Between a toy robot's white chest and pelvis there must be a blue waist; this is its front half. With the back half it carries the upper body, less than 5 N standing, and wires pass down inside it.

Datum: X from the middle, Z up from the floor, Y forward from the front/back seam. The chest's outer surface, carried on downward, is 26.6 mm half-wide and 17.2 deep at Z 153, and 40 half-wide and 26.7 deep at Z 182. The chest's wall is 1.8 mm thick, and its hem runs from Z 158 in the middle to 182.5 at the sides. The pelvis begins below Z 153.8; it is 17.2 mm deep there and 17 at Z 140, at least 26.7 half-wide, and its wall is 1.8 mm thick too. Behind the chest's front, a button and a circuit board up to 15 mm half-wide take up the middle from Z 168 up.

Three 5 mm posts with 1.9 mm pilot holes point back at you: two of the chest at X ±24, Z 184, ending at Y 14.5, and one of the pelvis at X 0, Z 145, ending at Y 8.4. No screw head may show. We need 100,000 a year.

Hidden screw heads mean driving from inside, so each post gets a cup. The post drops into a 5.4 mm pocket from the front, and the screw passes a 1.6 mm floor from behind. The pockets also locate the piece.

The surface follows the trunk's, set in by 2.1 mm. That leaves 0.3 mm under the chest's 1.8 mm wall, and the waist runs up behind the hem, to Z 189 at the sides and 164 in the middle, below the circuit board, so no gap shows. A tab 8.7 mm wide reaches down behind the pelvis to its post. A raised belt runs just above the pelvis's edge.

I mould it in ABS with 1.6 mm walls. Only the belt is solid, up to 3.8 mm through at the sides, and may sink as it cools; if the first mouldings show that under the paint, it must stand out less. It parts on the seam and opens forward; the two hollow side studs lie in that seam, so they need no side cores. The outside is sprayed blue through a mask. The gate sits on the tab, where the pelvis covers its mark.

CAD program (build123d, mm):

```python
"""Waist front. X across, Y up from the floor, Z forward from the seam: the brief's Y and Z change places here."""

import cmath
import math
from bisect import bisect
from functools import cache
from itertools import accumulate
from build123d import *

WALL = 1.8
THIN = 1.6  # wall of the smaller shells
DRAFT, RIB_DRAFT = 1, 0.6
FAR, DEEP = 45, 40  # reach of cuts and ribs: beyond the deepest shell
PILOT = 1.9
CLEAR = 2.5
BOSS = 5
TOWER = 7.6
SEAT = 1.6
TRUNK_FRONT = ((136, 26.6, 15.5, 2.6), (148, 26.6, 17.2, 2.6), (153, 26.6, 17.2, 2.6), (156, 26.2, 18.6, 2.6), (159, 28.6, 20.5, 2.6), (164, 33.8, 22.6, 2.6),
               (171, 37.8, 24.8, 2.6), (177, 39.4, 26, 2.6), (182, 40, 26.7, 2.6), (189, 43.8, 27.4, 2.6), (196, 49, 27.8, 2.6), (205, 54, 27, 2.6),
               (216, 56, 23, 2.6), (226, 54, 16, 2.6), (233, 48, 8.5, 2.6), (238, 42, 3, 2.6))
TRUNK_BACK = tuple((z, half, deep, n) for (z, half, _, n), deep in
                   zip(TRUNK_FRONT, (15.5, 17.2, 17.2, 18.6, 20.5, 23.5, 27, 29, 30, 31, 31.5, 31, 28, 20.5, 11, 3)))
WAIST_ROWS, WAIST_INSET = 11, 2.1  # the waist follows the trunk's lower rows, under the chest
MAIN_FACE = 10.6
MAIN_POSTS = [(23.4, 191.3), (18.5, 167.5)]  # for a circuit board; the second is on the waist's back half, and none is on this one
WAIST = [(4.6, 140.4, 3), (4.6, 149, 1), (45, 149), (45, 189), (18, 189, 2), (16.5, 176, 5), (14, 168, 5), (9, 164.5, 5)]
WAIST_CUPS = [(24, 184, 14.5), (0, 145, 8.4)]  # x, y, and the end of the chest's or the pelvis's post
WAIST_GROOVES = [[(41, 178), (31, 174.6, 10), (24, 176.4)], [(37, 172), (30, 170.3, 10), (21, 173)], [(34, 165.5), (27, 166, 10), (19, 169.5)]]
WAIST_STUD, WAIST_STUD_WAY = (32, 169), -32
BELT = ((154, 25.6, 16.6, 2.6), (155.2, 26.4, 17.4, 2.6), (157.2, 23.4, 15.6, 2.6))


def tan(degrees):
    return math.tan(math.radians(degrees))


def polar(radius, degrees, about=(0, 0)):
    return about[0] + radius * math.cos(math.radians(degrees)), about[1] + radius * math.sin(math.radians(degrees))


def flipped(points):
    return [(-p[0], *p[1:]) for p in points[::-1]]


def paired(points):
    """The points and their mirror images: a whole outline from its right half, or places on both sides."""
    return [*points, *flipped([p for p in points if p[0]])]


def oblong(x0, x1, y0, y1, radius=0):
    return [(x0, y0, radius), (x1, y0, radius), (x1, y1, radius), (x0, y1, radius)]


def outline_edges(points, z=0, inset=0):
    """Lines and arcs round (x, y) or (x, y, corner radius), set in by inset."""
    spots = [complex(*p[:2]) for p in points]
    hand = math.copysign(1, sum((a.conjugate() * b).imag for a, b in zip(spots, spots[1:] + spots[:1])))
    at, corners = lambda p: Vector(p.real, p.imag, z), []
    for k, p in enumerate(spots):
        come, go = ((b - a) / abs(b - a) for a, b in ((spots[k - 1], p), (p, spots[(k + 1) % len(spots)])))
        turn = cmath.phase(go / come)
        left = 1j * (come + go) / abs(come + go)
        p += hand * inset * left / math.cos(turn / 2)
        if len(points[k]) < 3 or not points[k][2]:
            corners.append([p])
            continue
        radius = max(points[k][2] - inset * hand * math.copysign(1, turn), 0.3)
        reach = radius * math.tan(abs(turn) / 2)
        corners.append([p - come * reach, p + left * math.copysign(radius / math.cos(turn / 2) - radius, turn), p + go * reach])
    edges = []
    for here, there in zip(corners, corners[1:] + corners[:1]):
        if len(here) == 3:
            edges.append(Edge.make_three_point_arc(*map(at, here)))
        edges.append(Edge.make_line(at(here[-1]), at(there[0])))
    return edges


def outline(points, z=0, inset=0):
    return Wire(outline_edges(points, z, inset))


def prism(points, z0, z1, draft=0, inset=0):
    """The outline from z0 to z1, narrowing toward z1 by draft (widening, if that is negative)."""
    if not draft:
        return Solid.extrude(Face(outline(points, z0, inset)), (0, 0, z1 - z0))
    return Solid.make_loft([outline(points, z0, inset), outline(points, z1, inset + abs(z1 - z0) * tan(draft))], ruled=True)


def peg(at, d, z0, z1, draft=0):
    """A round pin, d across at z0, narrowing toward z1 by draft."""
    foot = Plane((*at, z0), z_dir=(0, 0, z1 - z0))
    if not draft:
        return Solid.make_cylinder(d / 2, abs(z1 - z0), foot)
    return Solid.make_cone(d / 2, d / 2 - abs(z1 - z0) * tan(draft), abs(z1 - z0), foot)


def turned(profile, at=Location()):
    """The profile (radius, z[, corner radius]) revolved about Z."""
    return Solid.revolve(Face(outline(profile)).moved(Rot(90, 0, 0)), 360, Axis.Z).moved(at)


def lying(profile, at, degrees):
    """The same, lying in the parting from at toward degrees, with its seam underneath."""
    return turned(profile, Plane((*at, 0), x_dir=(0, 0, -1), z_dir=(*polar(1, degrees), 0)).location)


def strip(path, width):
    """The outline of a band along a path of (x, y) or (x, y, bend radius)."""
    spots, sides = [complex(*p[:2]) for p in path], ([], [])
    for k, p in enumerate(spots):
        ways = [(b - a) / abs(b - a) for a, b in zip(spots[max(k - 1, 0):k + 1], spots[max(k - 1, 0) + 1:k + 2])]
        turn, left = cmath.phase(ways[-1] / ways[0]), 1j * sum(ways) / abs(sum(ways))
        for side, way in zip(sides, (1, -1)):
            q = p + way * left * width / 2 / math.cos(turn / 2)
            side.append((q.real, q.imag, path[k][2] - way * math.copysign(width / 2, turn) if len(path[k]) > 2 else 0))
    return sides[0] + sides[1][::-1]


def even(rows, count):
    """Rows at even steps, on curves that pass through the given ones and never overshoot them."""
    steps = [math.hypot(b[0] - a[0], max(abs(v - u) for u, v in zip(a[1:4], b[1:4]))) for a, b in zip(rows, rows[1:])]
    rates = [[(v - u) / h for u, v in zip(a, b)] for a, b, h in zip(rows, rows[1:], steps)]
    slopes = [rates[0], *([2 * p * q / (p + q) if p * q > 0 else 0 for p, q in zip(a, b)] for a, b in zip(rates, rates[1:])), rates[-1]]
    run, out = [0, *accumulate(steps)], []
    for i in range(count):
        s = i * run[-1] / (count - 1)
        k = min(bisect(run, s), len(steps)) - 1
        h = steps[k]
        t = (s - run[k]) / h
        out.append([(1 + 2 * t) * (1 - t) ** 2 * a + t * (1 - t) ** 2 * h * p + t * t * (3 - 2 * t) * b + t * t * (t - 1) * h * q
                    for a, b, p, q in zip(rows[k], rows[k + 1], slopes[k], slopes[k + 1])])
    return out


def set_in(rows, inset):
    """The rows of the surface that lies inset below the given one (above it, if negative)."""
    fine, out = even(rows, 600), []
    low, high = rows[0][0] + 0.98 * inset, rows[-1][0] - 0.98 * inset
    inner, outer = (min, max) if inset > 0 else (max, min)
    for y in (low + (r[0] - rows[0][0]) * (high - low) / (rows[-1][0] - rows[0][0]) for r in fine[::12] + fine[-1:]):
        near = [(r, math.copysign(math.sqrt(inset ** 2 - (r[0] - y) ** 2), inset)) for r in fine if abs(r[0] - y) < abs(inset)]
        out.append((y, outer(r[1] + d for r, d in near), inner(r[2] - d for r, d in near), inner(r[3] - d for r, d in near), *near[len(near) // 2][0][4:]))
    return out


def section(row, slope, shear, base):
    """Half an outline at height y, x0 to x1 wide and deep from the parting; the fullness is 2 for an ellipse;
    a second one holds for the side of x0."""
    y, x0, x1, deep, *fullness = row
    half = (x1 - x0) / 2
    lean = min(slope * deep, 0.6 * half)
    turns = [(k * math.pi / 240, 2 / fullness[0 if k < 120 else -1]) for k in range(241)]
    rise = [math.sin(t) ** n if 0 < k < 240 else 0 for k, (t, n) in enumerate(turns)]
    fine = [complex(x0 + half + (half - lean * r) * math.copysign(abs(math.cos(t)) ** n, math.cos(t)), base + (deep - base) * r) for (t, n), r in zip(turns, rise)]
    run = [0, *accumulate(abs(b - a) for a, b in zip(fine, fine[1:]))]
    spots = [(bisect(run, s := run[-1] * k / 14) - 1, s) for k in range(1, 14)]
    points = [fine[0], *(fine[i] + (fine[i + 1] - fine[i]) * (s - run[i]) / (run[i + 1] - run[i]) for i, s in spots), fine[-1]]
    ways = [Vector(-lean, -way * shear * deep, way * deep).normalized() * (run[-1] / 14) for way in (1, -1)]
    return Edge.make_spline([Vector(p.real, y - shear * p.imag, p.imag) for p in points], ways, parameters=list(range(15)), scale=False)


@cache
def skin(rows, inset=0, base=0):
    """A drafted half body lofted along Y through rows of (y, x0, x1, depth, fullness), from the plane Z = base."""
    count = max(2 * len(rows), 12)
    rows = even(set_in(rows, inset) if inset else rows, count)
    near = [(rows[max(k - 1, 0)], rows[min(k + 1, count - 1)]) for k in range(count)]
    steep = [min(math.hypot(1, max(abs(b[1] - a[1]), abs(b[2] - a[2])) / (b[0] - a[0])), 4) for a, b in near]
    sections = [section(r, tan(1.5) * s, tan(DRAFT) * (2 * k / (count - 1) - 1), base) for k, (r, s) in enumerate(zip(rows, steep))]
    face = Shell.make_loft([Wire([s]) for s in sections]).faces()[0]
    *rails, first, last = face.edges().sort_by(lambda e: (e @ 0.5).Z)
    chords = [Edge.make_line(e @ 0, e @ 1) for e in (first, last)]
    return Solid(Shell([face, Face(Wire([first, chords[0]])), Face(Wire([last, chords[1]])), Face(Wire([*rails, *chords]))])).fix()


def centred(rows):
    """Rows from (y, half width, depth, fullness)."""
    return tuple((y, -half, half, deep, n) for y, half, deep, n in rows)


def room(rows, wall=WALL):
    return skin(rows, wall, -0.5)


def recess(rows, outlines, depth):
    """What is cut away to sink panels and lines into the skin."""
    return (Compound([prism(o, -1, FAR, -RIB_DRAFT, 0.1) for o in outlines]) - skin(rows, depth)).solids()


def pilot(at, z0, z1):
    return peg(at, PILOT, z0, z1, RIB_DRAFT)


def post(at, z0):
    """A boss for a thread-forming screw, from its end at z0 to the inside of a shell."""
    return peg(at, BOSS, z0, DEEP, -RIB_DRAFT) - pilot(at, z0, FAR)


def above(solid):
    return solid & prism(oblong(-300, 300, -300, 300), 0, 2 * FAR)


def both_sides(solids):
    return [s for solid in solids for s in (solid, solid.mirror(Plane.YZ))]


def shelled(outside, hollow):
    """A shell is its outside form less the form of its core."""
    with BuildPart() as shell:
        add(outside)
        add(hollow, mode=Mode.SUBTRACT)
    return shell.part


@cache
def waist_forms(back):
    rows = centred((TRUNK_BACK if back else TRUNK_FRONT)[:WAIST_ROWS])
    grooves = [strip(path, 0.9) for path in WAIST_GROOVES]
    with BuildPart() as outside:
        add(skin(rows, WAIST_INSET))
        add(prism(paired(WAIST), -1, FAR, DRAFT), mode=Mode.INTERSECT)
        add(skin(centred(BELT)))
        add(recess(rows, grooves + [flipped(g) for g in grooves], WAIST_INSET + 0.6), mode=Mode.SUBTRACT)
        add(both_sides([above(lying([(0, 0), (3.8, 0), (3.6, 5.2, 1), (2, 5.4), (1.8, 5.2), (0, 5.2)], WAIST_STUD, WAIST_STUD_WAY))]))
        add([peg(at[:2], BOSS + 0.4, at[2], FAR, -RIB_DRAFT) for at in paired(WAIST_CUPS)], mode=Mode.SUBTRACT)
    with BuildPart() as hollow:
        add(room(rows, WAIST_INSET + THIN))
        add(both_sides([lying([(0, -2), (2.1, -2), (2, 3.5), (0, 3.5)], WAIST_STUD, WAIST_STUD_WAY)]))
        add([peg(at[:2], TOWER + 0.4, at[2] - SEAT, DEEP, -RIB_DRAFT) - peg(at[:2], CLEAR, 0, FAR) for at in paired(WAIST_CUPS)], mode=Mode.SUBTRACT)
        if back:
            add([post(at, MAIN_FACE) for at in paired(MAIN_POSTS[1:])], mode=Mode.SUBTRACT)
    return outside.part, hollow.part


result = shelled(*waist_forms(False))
```
